A pump's power regulator has two springs, one inside the other. The inner one must join in only after the control rod has moved 2 mm. This part holds the inner spring back until then and passes on the rod's push. All positions are from the rod's pushing face at rest.

- Pushing face: flat, 6 to 12.5 mm across. It travels 6 mm.
- Inner spring: 16 mm outside, 11 inside, 22 long while held back. Its far end rests on a plate at 26 mm. Load 27 N then, 243 N at full travel.
- A shoulder screw stands on that plate: shank 4 mm, head 7 mm across and 3 thick, its underside at 14 mm.
- Outer spring: 18 mm inside; it must not be touched.
- It works in oil. 3,000 pieces are needed each year.

The seat is a small hat, turned from C45 bar, drilled through and then counterbored with a flat floor, both from the rim's end. Loads are low, so it needs no hardening.

Its 17 mm rim spans 2 to 4 mm from the rod. The first face leaves the 2 mm of free travel, and the second holds the spring at its 22 mm. The rim clears the outer spring by 0.5 mm all round.

A 10.5 mm hub centres the spring from inside and runs on to 17 mm. A 7.2 mm hole takes the screw's head, and ends at 14 mm in a floor 3 mm thick with a 4.1 mm hole for the shank. So the screw's head catches the seat at exactly the rest position, and its shank guides the seat as it slides.

At full travel the hub has moved to 21 mm, still 5 mm short of the plate. The rod pushes on the rim's ring between 7.2 and 12.5 mm.

The model, in FreeCAD:

```python
"""Inner seat. The rod's pushing face at rest is at z = 171 (SEAT_END), and z runs from it toward the plate."""

import FreeCAD as App
import Part
from FreeCAD import Vector

SEAT_X = 166
INNER_SPRING_FITTED_LENGTH, KNEE = 22, 2  # it joins the outer one when the rod has moved so far


def land(d, start, end, edge=0.5):
    """A diameter with a chamfer at each end."""
    return [(d - 2 * edge, start), (d, start + edge), (d, end - edge), (d - 2 * edge, end)]


def plain(d, start, end):
    return [(d, start), (d, end)]


def turn(outside, inside):
    """Revolves a turned outline about z."""
    points = [Vector(d / 2, 0, z) for d, z in inside + outside[::-1]]
    section = Part.Face(Part.makePolygon(points + points[:1]))
    return section.revolve(Vector(0, 0, 0), Vector(0, 0, 1), 360)


SEAT_END = SEAT_X + 5
INNER_SEAT_X, INNER_SPRING_X = SEAT_END + KNEE, SEAT_END + KNEE + 2
STEM_X = INNER_SPRING_X + INNER_SPRING_FITTED_LENGTH
SHOULDER_D = 4
SHOULDER_LENGTH = 12
CAGE_X = STEM_X - SHOULDER_LENGTH

result = turn(land(17, INNER_SEAT_X, INNER_SPRING_X, 0.3) + plain(10.5, INNER_SPRING_X, CAGE_X + 3),
              plain(7.2, INNER_SEAT_X, CAGE_X) + plain(SHOULDER_D + 0.1, CAGE_X, CAGE_X + 3))
Part.show(result)
```
